- Forms the inner wall of two ball U-turns in the end cap of a linear guide.
- Datum: the block's end face, midway between the two rows.
- Balls: 3 mm, in two rows 8 mm apart. Each turns through 180° on a 4 mm radius, about one line, which lies in the end face, passes through the datum point and joins the centres of both turns.
- An M2 screw passes through the datum point, square to the end face.
- The cap is 6.5 mm thick and gets a pocket to suit; the block closes that pocket. Nothing else can hold the guide.
- Balls pass at up to 0.23 m/s, lightly loaded and greased.
- 4,000 a year.

Both turns share one centre line, so a single half-round bar can serve them. Its flat back lies on the block, its round side fills the cap's pocket, and the cap traps it without a fastener.

The bar has a 3.1 mm radius and is 12.6 mm long. Two grooves of 1.65 mm radius run round it, 8 mm apart, and give a 3 mm ball a way of 3.3. They are 0.75 mm deep, which leaves 2.35 mm of material behind them. Between the grooves a land of about 5 mm has room for the 2.2 mm hole that the M2 screw passes through.

Acetal slides well against steel and runs quietly. At 4,000 a year a small mould is worth having: it parts at the flat back, so the half-round shape draws straight out, and the gate is at one end.

The model, in FreeCAD:

```python
"""Return guide. A half-round bar along y, grooved for two rows."""

import FreeCAD as App
import Part
from FreeCAD import Vector

CLEARANCE = {2: 2.2, 3: 3.4, 5: 5.5}
ROW_Z = (11.5, 19.5)
ROWS_MID = sum(ROW_Z) / 2
TURN_R = 4
BALL_WAY_D = 3.3
GUIDE_R = 3.1
GUIDE_L = 12.6

profile = Part.makePlane(GUIDE_R, GUIDE_L, Vector(0, -GUIDE_L / 2, 0))
for z in ROW_Z:
    ball_way = Part.makeCircle(BALL_WAY_D / 2, Vector(TURN_R, z - ROWS_MID, 0))
    profile = profile.cut(Part.Face(Part.Wire(ball_way)))

guide = profile.Faces[0].revolve(Vector(0, 0, 0), Vector(0, -1, 0), 180)
guide = guide.removeSplitter()
hole = Part.makeCylinder(CLEARANCE[2] / 2, GUIDE_R + 2, Vector(0, 0, -1))
guide = guide.cut(hole)

result = guide
Part.show(result)
```
